This part is the upper deck of a quadcopter's body, and comes off for repairs. Datum: the rotors' middle, nose toward −y, in mm.

- M3 screws to arm roots: (±41.3,−209.2), (±76.7,−216), (±79.5,−108), (±96.4,−76.2).
- M3 screws to spacers below: (±73,−233), (±79,−199), (±84,−138), (±97,−111), (±60.1,−68), (±78.1,−68), (±60.1,−28), (±78.1,−28), (±70,36), (±54,104).
- M3 screws to cover posts: (0,−165), (0,52); to a mast: (±8,98), (±8,114).
- It carries an autopilot, 50 × 82 at (0,0), a receiver, 26 × 46 at (0,−108), and a modem, 57 × 30 at (0,74).
- Leads pass down at y=−60 and beside the autopilot; an aerial cable at (54,40).
- Stay 4 mm inside the outline (±91,−236), (±91,−150), (±133,−51), (±90,−33), (±72,119), radii 7, 40, 7, 5, 22, ends bowed to y=−260 and 127.
- Each rear arm pushes up with 211 N at (±96.4,−76.2).
- 120 a year.

The job is a flat deck with many accurately placed holes, so I rout and drill it from 2 mm sheet; no tool is needed. Phenolic laminate is cheap and does not screen the radios.

The edge lies 6 mm inside the given outline, 2 mm more than the cover asks. All screw holes are 3.4 mm, which gives M3 screws some play across so many points.

Six windows lighten the plate. The rear pair, 32 × 54 mm, starts 25 mm from the centre line: the autopilot keeps its 50 mm wide strip, and its side leads drop through. A 56 × 14 mm slot takes the leads ahead of it, and an 8 mm hole the aerial cable.

Strength is the weak point. The arms' 211 N is estimated to cause about 140 MPa round the rear roots, against some 50 MPa that phenolic bears lastingly. Hover takes nearly half of full thrust and so causes up to 67 MPa, which leaves phenolic no margin either. The plate must be cut from 2 mm carbon-fibre laminate before the drone flies at all. Carbon does screen radio waves, so the aerials must stay outside the body, where their cables lead.

CAD program (CadQuery, mm):

```python
"""Upper plate."""

import math
import cadquery as cq

MOTOR_X, MOTOR_Y = 272, 254
FRONT_SWEEP, REAR_SWEEP = 11, 62  # of the arms, from the cross axis
PLATE_Z, PLATE_T = 220, 2
M3_CLEAR = 3.4
NOSE_Y, TAIL_Y = -260, 127
PLAN = [(91, -236, 7), (91, -150, 40), (133, -51, 7), (90, -33, 5), (72, 119, 22)]
UPPER_INSET = 6
FRONT_BOLT, REAR_BOLT, BOLT_PITCH = 199, 374, 36  # from the motor along the arm
NOSE_BOSS = (73, -233)
SIDE_BOSSES = [(79, -199), (84, -138), (97, -111)]
TAIL_BOSSES = [(70, 36), (54, 104)]
UPPER_WINDOWS = [(28, -163, 36, 42), (36, -111, 32, 38), (41, 5, 32, 54)]
SIGNAL_SLOT = (0, -60, 56, 14)
COAX_HOLE_D = 8
POST_YS = (-165, 52)
GEAR_Y, SKID_X, SKID_Z, SPLAY = -48, 144, 14, 18.5
SOCKET_X = SKID_X - (PLATE_Z - SKID_Z) * math.tan(math.radians(SPLAY))
SOCKET_SCREW_XS = (-15, 3)
SOCKET_SCREW_Y = 20
SOCKET_SCREWS = [(x, s * SOCKET_SCREW_Y) for x in SOCKET_SCREW_XS for s in (-1, 1)]
MAST_Y = 106
FOOT_PITCH = 16
MODEM_WHIP_AT = (54, 40)
SIDES = (-1, 1)


def polar(r, angle, x=0, y=0):
    return x + r * math.cos(math.radians(angle)), y + r * math.sin(math.radians(angle))


def both(points):
    """Each point on the right and on the left."""
    return [(s * p[0], *p[1:]) for p in points for s in SIDES]


CORNERS = [(-MOTOR_X, -MOTOR_Y, 180 + FRONT_SWEEP), (MOTOR_X, -MOTOR_Y, -FRONT_SWEEP), (MOTOR_X, MOTOR_Y, REAR_SWEEP), (-MOTOR_X, MOTOR_Y, 180 - REAR_SWEEP)]
OUTER_BOLTS = (FRONT_BOLT, FRONT_BOLT, REAR_BOLT, REAR_BOLT)
ARM_BOLTS = [polar(-r - more, a, x, y) for (x, y, a), r in zip(CORNERS, OUTER_BOLTS) for more in (0, BOLT_PITCH)]
WALL_BOLTS = both([NOSE_BOSS, *SIDE_BOSSES, *TAIL_BOSSES])
SOCKET_HOLES = both([(SOCKET_X + x, GEAR_Y + y) for x, y in SOCKET_SCREWS])
FOOT_HOLES = both([(FOOT_PITCH / 2, MAST_Y + s * FOOT_PITCH / 2) for s in SIDES])


def body_plate(inset, thickness):
    """A plate of the given outline, moved inward by inset."""
    right = [(x, y) for x, y, _ in PLAN]
    left = [(-x, y) for x, y in reversed(right)]
    outline = cq.Workplane("XY").moveTo(*right[0])
    for point in right[1:]:
        outline = outline.lineTo(*point)
    outline = outline.threePointArc((0, TAIL_Y), left[0])
    for point in left[1:]:
        outline = outline.lineTo(*point)
    body = outline.threePointArc((0, NOSE_Y), right[0]).wire().extrude(thickness)
    for x, y, r in PLAN:
        body = (
            body.edges("|Z")
            .filter(lambda e: abs(abs(e.Center().x) - x) + abs(e.Center().y - y) < 0.01)
            .fillet(r)
        )
    # the inset outline is drawn on the top face and extruded down
    top = body.faces(">Z").wires().val()
    return (
        cq.Workplane("XY")
        .newObject([top])
        .toPending()
        .offset2D(-inset)
        .extrude(-thickness)
    )


plate = body_plate(UPPER_INSET, PLATE_T)
plate = (
    cq.Workplane("XY")
    .newObject([plate.val()])
    .pushPoints([*ARM_BOLTS, *WALL_BOLTS, *SOCKET_HOLES, *[(0, y) for y in POST_YS], *FOOT_HOLES])
    .circle(M3_CLEAR / 2)
    .cutBlind(PLATE_T)
    .pushPoints([MODEM_WHIP_AT])
    .circle(COAX_HOLE_D / 2)
    .cutBlind(PLATE_T)
    .pushPoints([SIGNAL_SLOT[:2]])
    .slot2D(*SIGNAL_SLOT[2:])
    .cutBlind(PLATE_T)
)
for x, y, width, length in both(UPPER_WINDOWS):
    window = (
        cq.Workplane("XY", origin=(x, y, 0))
        .rect(width, length)
        .extrude(PLATE_T)
        .edges("|Z")
        .fillet(8)
    )
    plate = plate.cut(window)

result = plate
```
